This part holds 96 polypropylene wells in a flat grid. Zero is the grid's centre; z runs up from the well tips.

- Wells: 12 x 8, 9 mm pitch, formed in place later. Opening 6.3 mm at z 20.10, 6.4 at 18.60, 7.1 at 18.35. Bead on top: 7.5 mm at its foot, 6.8 to 6.6 on its 0.2 mm high crest. Four diagonal keyways, 0.5 mm wide, 6.8 mm across, z 18.35 to 19.55.
- The wells' tool shuts on 8.7 mm rings at z 18.35 and 20.10. Its pins at x ±57, y ±36 taper from 3.4 mm at z 20.15 to 2.5 at 18.35.
- Grippers: outside 122.5 to 124.5 by 80.5 to 82.3 mm; 25 N on 20 mm pads.
- Stay above z 11, the cycler's surround.
- Pull-out: 40 N, half at each end.
- 105 °C lid. Corner A1 (-x, +y) must show.

Two million a year.

The grid has to stay flat and stiff at 105 °C and take molten polypropylene round its openings, so I use polycarbonate. Two million a year with 96 detailed seats means injection moulding.

A bare deck would be weak between the openings, so a skirt runs down from its edge. At 7.5 mm deep its foot is at z 12.65, 1.65 mm above the surround. Pulled out with 40 N, the section sees about 13 MPa. Deck and skirt are both 1.8 mm, an even wall; 25 N at the skirt's foot on a 20 mm pad also gives about 13 MPa.

Everything pulls straight. The skirt has 1° of draft, the openings widen downwards and the keyways are open below. The tool's rings are sunk 0.05 mm in the top face. One gate sits in a central dimple, and ejectors press under the deck. Three corners are cut by 3.8 mm; A1 is rounded, so it stands out.

The model, in build123d:

```python
"""Frame."""

from build123d import *

PITCH, COLUMNS, ROWS = 9, 12, 8
HEIGHT = 20.75  # standard profile
RIM_H = 0.6  # above the deck
LENGTH, WIDTH = 123.2, 81.7  # at the skirt's foot; an SBS plate's size above its flange
SKIRT_H = 7.5
WALL = 1.8  # deck and skirt; the depth of the locating holes
DRAFT = 1
CORNER_CUT = 3.8  # at A12, H1 and H12
CORNER_R = 2  # at A1
EDGE_R = 0.5
ROOT_R = 0.5  # between deck and skirt
INSIDE_R = 1  # the skirt's inside corners
LOCATOR_X, LOCATOR_Y = 57, 36  # tapered holes that locate the frame for the second shot
LOCATOR_D, LOCATOR_LOW_D = 3.4, 2.5
DIMPLE_D, DIMPLE_DEPTH, GATE_D = 2.8, 0.3, 1.2
SEAT_D, SEAT_LOW_D = 6.3, 6.4  # at the top of the deck and at the countersink
SEAT_EDGE = 0.15  # breaks its upper edge
SINK_H = 0.25  # countersink at its lower edge, which centres the shoulder
BEAD_D, BEAD_TOP_D, BEAD_H = 7.5, 6.8, 0.2  # under the rim
KEYS, KEY_W, KEY_DEPTH, KEY_H = 4, 0.5, 0.25, 1.2  # open below
MARK_DEPTH = 0.05
LAND_D = 8.7  # the second mould shuts on this ring round each well
MARK_PITCH = 2 * PITCH
STRIPPER_D = 1.5  # on the deck
EJECTOR_D, EJECTOR_EDGE_Y = 2, 36.6  # under it
END_EJECTOR_D, END_EJECTOR_Y = 3, 32
SHOULDER_D = 7.1
DECK_Z = HEIGHT - RIM_H
LAND_Z = DECK_Z - MARK_DEPTH
UNDER_Z = DECK_Z - WALL
FOOT_Z = DECK_Z - SKIRT_H
NECK_H = LAND_Z - UNDER_Z
NECK_Z = UNDER_Z + NECK_H / 2
SECTION = Plane.XZ.shift_origin((0, 0, -NECK_Z))  # through a well, with heights from its tip
UP = (Align.CENTER, Align.CENTER, Align.MIN)
WELLS = [((column - (COLUMNS - 1) / 2) * PITCH, ((ROWS - 1) / 2 - row) * PITCH)
         for row in range(ROWS) for column in range(COLUMNS)]  # A1, A2 ... H12


def outline(inset=0):
    """The skirt's plan: round at A1, cut at the other three corners."""
    a1 = (-LENGTH, WIDTH)
    with BuildSketch() as plan:
        Rectangle(LENGTH - 2 * inset, WIDTH - 2 * inset)
        chamfer(plan.vertices().sort_by_distance(a1)[1:], CORNER_CUT - inset * (2 - 2 ** 0.5))
        if inset:
            fillet(plan.vertices(), INSIDE_R)
        else:
            fillet(plan.vertices().sort_by_distance(a1)[0], CORNER_R)
    return plan.sketch


def seat():
    """The ring of deck that a well is moulded round, out to the edge of its land. Its origin is on the well's axis, midway between the lands, NECK_Z above the tip."""
    with BuildPart() as ring:
        with BuildSketch(SECTION):
            Polygon((SEAT_LOW_D / 2, UNDER_Z + SINK_H), (SHOULDER_D / 2, UNDER_Z),  # countersink
                    (LAND_D / 2, UNDER_Z), (LAND_D / 2, LAND_Z),  # land
                    (BEAD_D / 2, LAND_Z), (BEAD_TOP_D / 2, LAND_Z + BEAD_H),  # bead
                    (SEAT_D / 2 + SEAT_EDGE, LAND_Z + BEAD_H), (SEAT_D / 2, LAND_Z), align=None)
        revolve(axis=Axis.Z)
        with BuildSketch(Plane.XY.offset(-NECK_H / 2)):
            with PolarLocations(SEAT_D / 2, KEYS, start_angle=45):
                Rectangle(2 * KEY_DEPTH, KEY_W)
        extrude(amount=KEY_H, taper=DRAFT, mode=Mode.SUBTRACT)
    return ring.part


foot, under, deck = (Plane.XY.offset(z) for z in (FOOT_Z, UNDER_Z, DECK_Z))
ring = seat()
with BuildPart() as frame:
    # Deck and skirt
    extrude(foot * outline(), SKIRT_H, taper=DRAFT)
    fillet(frame.edges().group_by(Axis.Z)[-1], EDGE_R)
    extrude(foot * outline(WALL), SKIRT_H - WALL, taper=DRAFT, mode=Mode.SUBTRACT)
    fillet(frame.faces().filter_by(Plane.XY).sort_by(Axis.Z)[1].edges(), ROOT_R)

    # Stripper marks on top
    with BuildSketch(deck):
        with GridLocations(MARK_PITCH, MARK_PITCH, COLUMNS // 2, ROWS // 2):
            Circle(STRIPPER_D / 2)
        with GridLocations(COLUMNS * PITCH, MARK_PITCH, 2, 3):
            Circle(STRIPPER_D / 2)
    extrude(amount=-MARK_DEPTH, mode=Mode.SUBTRACT)

    # Ejector marks underneath
    with BuildSketch(under):
        with GridLocations(MARK_PITCH, MARK_PITCH, 5, 3):
            Circle(EJECTOR_D / 2)
        with GridLocations(MARK_PITCH, 2 * EJECTOR_EDGE_Y, 7, 2):
            Circle(EJECTOR_D / 2)
        with GridLocations(2 * LOCATOR_X, END_EJECTOR_Y, 2, 3):
            Circle(END_EJECTOR_D / 2)
    extrude(amount=MARK_DEPTH, mode=Mode.SUBTRACT)

    # Dimple round the gate's stub
    with BuildSketch(deck):
        Circle(DIMPLE_D / 2)
        Circle(GATE_D / 2, mode=Mode.SUBTRACT)
    extrude(amount=-DIMPLE_DEPTH, mode=Mode.SUBTRACT)

    # Locating holes
    with Locations(under), GridLocations(2 * LOCATOR_X, 2 * LOCATOR_Y, 2, 2):
        Cone(LOCATOR_LOW_D / 2, LOCATOR_D / 2, WALL, align=UP, mode=Mode.SUBTRACT)

    # Well seats
    with Locations((0, 0, NECK_Z)), Locations(WELLS):
        Hole(LAND_D / 2)
        add(ring)

result = frame.part
```
